Tubes of 6.35 mm pass into a culture vessel through sealing glands, and this nut closes one by hand. Heights are from the shoulder of the gland body, which is 21.8 mm across: an M12 × 1 male thread runs from 2 to 7.5 mm, and a soft sealing ferrule, 9.5 mm across, stands with its top at 11 mm before it is squeezed. The nut must still have at least one full turn to go when it first touches the ferrule. Gas at 0.7 bar pushes the tube with only 2 N. Wet gloves turn the nut, steam at 121 °C reaches it, and 2,100 a year are needed.

A round nut with an internal thread is a bar-turning job, and steam asks for stainless steel: 316L, passivated.

The inside is 9 mm deep with a flat floor that presses the ferrule squarely. When the floor touches the ferrule at 11 mm, the nut's mouth is at 2 mm. That leaves two turns of the 1 mm pitch before it meets the shoulder. The thread runs 7.5 mm deep and the rest is run-out for the tap. It covers the body's whole thread, about five turns.

The hole for the tube is 6.5 mm, so the floor backs the ferrule almost up to the tube. The floor is 2.5 mm thick.

The plain neck is 14.4 mm across, 1.2 mm of wall over the thread. From 5 mm up, the head is 15.4 mm across and knurled for wet gloves.

CAD program (build123d, mm):

```python
"""Gland nut. z = 0 is its open mouth, 2 mm above the gland body's shoulder when the floor first touches the ferrule; z points up to the floor. The head's knurl is not modelled."""

from math import radians, tan
from types import SimpleNamespace
from build123d import *

X = (1, 0, 0)
Y = (0, 1, 0)
Z = (0, 0, 1)
M12F = (12, 1)
TUBE = 6.35
TUBE_WALL = 0.9
LARGE = SimpleNamespace(d=TUBE, wall=TUBE_WALL, bore=6.5, thread=M12F, cone=9.5, nut=(14.4, 15.4), grip=(5, 11.5), prefix="")
GLAND_DEPTH = 9


def facing(at, way, across=None):
    """The place whose z axis points along way."""
    return Plane(origin=at, x_dir=across or (Y if abs(way[0]) > 0.99 else X if abs(way[0]) < 0.01 else Z), z_dir=way).location


def outline(*points, blend=fillet):
    """A face from corners (u, v) or (u, v, radius)."""
    with BuildSketch() as shape:
        Polygon(*[p[:2] for p in points], align=None)
        for u, v, size in (p for p in points if len(p) == 3 and p[2]):
            blend(shape.vertices().sort_by_distance((u, v, 0))[0], size)
    return shape.sketch


def turned(*points):
    """Revolves corners (diameter, z) or (diameter, z, chamfer) about z."""
    revolve(Plane.XZ * outline(*[(p[0] / 2, *p[1:]) for p in points], blend=chamfer), Axis.Z)


def hole(at, way, d, depth, **more):
    """A drilled hole; flat: a flat floor, ream: a fit, sink: the diameter of a countersink."""
    return dict(at=at, way=way, d=d, depth=depth, **more)


def tapped(at, way, thread, length, depth, **more):
    return hole(at, way, round(thread[0] - thread[1], 1), depth, thread=thread, length=length, **more)


def drilled(holes):
    cuts = []
    for h in holes:
        r, depth = h["d"] / 2, h["depth"]
        side = [(r, depth), (0, depth + (0 if h.get("flat") else r / tan(radians(59))))]
        if "thread" in h:
            major, length = h["thread"][0] / 2, h["length"]
            side = [(major, 0), (major, length), (r, length), *side]
        else:
            side = [(h["sink"] / 2, 0), (r, h["sink"] / 2 - r), *side] if "sink" in h else [(r, 0), *side]
        cuts.append(facing(h["at"], h["way"]) * Solid.revolve((Plane.XZ * outline((0, 0), *side)).face(), 360, Axis.Z))
    add(cuts, mode=Mode.SUBTRACT)


def gland_holes(size):
    return [tapped((0, 0, 0), Z, size.thread, 7.5, GLAND_DEPTH, flat=True)]


size = LARGE

(neck, head), (low, top) = size.nut, size.grip
with BuildPart() as nut:
    turned((size.bore, 0), (neck, 0), (neck, low), (head, low), (head, top, 0.8), (size.bore, top))
    drilled(gland_holes(size))

result = nut.part
```
